This pulley turns the toothed belt at either end of a small linear axis. At one end, the customer's motor drives it through an expanding mandrel in an 8 H7 through bore, from either side.

From mid-length outward: the belt, 10 mm wide; at each side a loose flange ring, 1.2 mm thick with a 15.2 mm bore; then a 15 x 24 x 5 ball bearing whose outer face lies at 11.5 mm. The inner rings are pressed on and must clamp the flanges against the toothed part.

The belt has 2 mm pitch and round teeth, 1.2 wide and 0.7 high; its inner land lies 0.254 mm inside the pitch line. It pulls 50 N, for which the motor may need 0.5 N m at most. Radial load is up to 150 N, speed about 900 rpm. Dry indoor air. We need 6,000 a year; our gear cutter has only involute hobs.

The torque limit allows a pitch radius of 10 mm; the journals set the lower bound. With 27 teeth the groove floors would come down to 15.2 mm, almost to the journal. I take 29: floors at 16.4 mm give the flanges a solid step, and 50 N needs 0.46 N m.

Stainless steel 303 turns well and needs no plating that would alter the fits. Bore and both 15.01 mm journals are turned in one chucking, so they run true to each other. Between them and the 8 mm bore lie 3.5 mm of steel.

An involute hob cannot cut this tooth. The grooves are plain rounds, R0.65 and 0.76 deep, drilled in a full blank and opened by turning it to 17.95 mm. The tips are rounded to R0.15 to spare the belt.

The toothed part is 10.6 mm long, which gives the belt 0.6 mm of side play.

The part in CadQuery (millimetres):

```python
"""Pulley."""

import math
import cadquery as cq

LEAD_IN = 0.3
BEARING_W = 5
PITCH = 2
TEETH = 29
PITCH_R = PITCH * TEETH / (2 * math.pi)
BELT_LAND = 0.254
GROOVE_R, GROOVE_DEEP = 0.65, 0.76  # for the belt's teeth
TIP_R = 0.15  # of the pulleys' teeth
PULLEY_D = 2 * (PITCH_R - BELT_LAND)
GROOVE_CIRCLE = PULLEY_D - 2 * (GROOVE_DEEP - GROOVE_R)  # through the grooves' centres
PULLEY_FACE, PULLEY_BORE = 10.6, 8  # bore H7, for the coupling's expanding mandrel
JOURNAL_D = 15.01  # k5
FLANGE_L = 1.2
PULLEY_L = PULLEY_FACE + 2 * (FLANGE_L + BEARING_W)

teeth = (
    cq.Workplane("XY")
    .cylinder(PULLEY_FACE, PULLEY_D / 2)
    .polarArray(GROOVE_CIRCLE / 2, 0, 360, TEETH)
    .circle(GROOVE_R)
    .cutThruAll()
    .edges("|Z")
    .fillet(TIP_R)
)

pulley = (
    teeth.union(cq.Workplane("XY").cylinder(PULLEY_L, JOURNAL_D / 2))
    .faces(">Z")
    .workplane(origin=(0, 0, 0))
    .hole(PULLEY_BORE)
    .faces("<Z or >Z")
    .edges()
    .chamfer(LEAD_IN)
)

result = pulley
```
